- Operators turn this knob with two fingers, often oily, to set a lubricator's drip rate. It must drive the needle both ways and stay on it.
- Datum: the top face of the clear dome through which the needle comes, on the needle's axis.
- Needle: knurled end 3.8 mm across, from 0.3 to 3.5 above the datum when shut, with a short lead-in. Below it is an M5 thread. The knob is pushed on from above, after the needle is in the dome.
- Motion: four turns, rising 3.2 mm.
- Dome: neck 10.2 across at the top and 10.4 at 6.5 below, widening to 11.2 at 11 below. The knob should cover the top of the neck in every position and never rub on it.
- Loads: finger torque only; no air pressure reaches it.
- Indoors, 5 to 50 °C, mineral oil.
- 100,000 a year.

The needle's end is only 3.2 mm long, so the grip has to come from a press fit. Acetal stands the oil and is tough enough to be pressed over a knurl, and moulding gives grip and hub in one shot.

- **Hub:** its hole is 3.72 mm for the 3.8 mm knurl, 2.9 long, with 1.5 mm of wall. The hole's end stops the needle. The hub's lower face stays 0.6 mm above the dome when shut.
- **Skirt:** about 10.9 mm inside at its mouth, which leaves 0.25 mm round the neck. It reaches 6.2 mm down the neck when shut and still 3.0 when fully open.
- **Grip:** 13.4 mm across and 11.2 high, with 48 grooves 0.25 mm deep for oily fingers. They taper by 0.6°, so the knob leaves the mould straight, without slides.
- **Cored inside:** the space between hub and skirt keeps the top at 1.5 mm, close to the walls, so it doesn't sink.

The part in CadQuery (millimetres):

```python
"""Oil knob, upright, with its open lower rim on z = 0: 6.2 below the dome's top face when shut.

OIL_KNOB_Z and NEEDLE_Z are heights above the axis of the lubricator's air ports, with the needle one turn open;
the dome's top face is at 43 on that scale.
"""

from math import cos, pi, radians, sin, tan
import cadquery as cq

OIL_KNOB_D, OIL_KNOB_H, OIL_KNOB_Z = 13.4, 11.2, 37.6
NEEDLE_Z = 27.1
NEEDLE_L = 20.2
KNURL_D = 3.8


def slope(degrees):
    return tan(radians(degrees))


def spin(*points):
    """Revolves an outline of (radius, height) about the Z axis."""
    return cq.Workplane("XZ").polyline(points).close().revolve(360, (0, 0, 0), (0, 1, 0))


def knurl(d, teeth, height):
    """A straight moulded knurl that stands on z = 0."""

    def outline(r):
        return [
            ((r - 0.25 * (k % 2)) * cos(pi * k / teeth), (r - 0.25 * (k % 2)) * sin(pi * k / teeth))
            for k in range(2 * teeth)
        ]

    return (
        cq.Workplane("XY")
        .polyline(outline(d / 2)).close()
        .workplane(offset=height)
        .polyline(outline(d / 2 - height * slope(0.6))).close()
        .loft()
    )


socket = NEEDLE_Z + NEEDLE_L - OIL_KNOB_Z
knob = (
    knurl(OIL_KNOB_D, 48, OIL_KNOB_H - 1).translate((0, 0, 1))
    .union(spin((0, 0), (6.2, 0), (6.4, 1), (0, 1)))
    .cut(spin((5.8, OIL_KNOB_H + 0.4), (7.2, OIL_KNOB_H + 0.4), (7.2, OIL_KNOB_H - 1)))
    .cut(spin((0, 0), (5.45, 0), (5.3, socket), (3.4, socket), (3.35, 6.8), (KNURL_D / 2 - 0.04, 6.8), (KNURL_D / 2 - 0.04, socket), (0, socket)))
)

result = knob
```
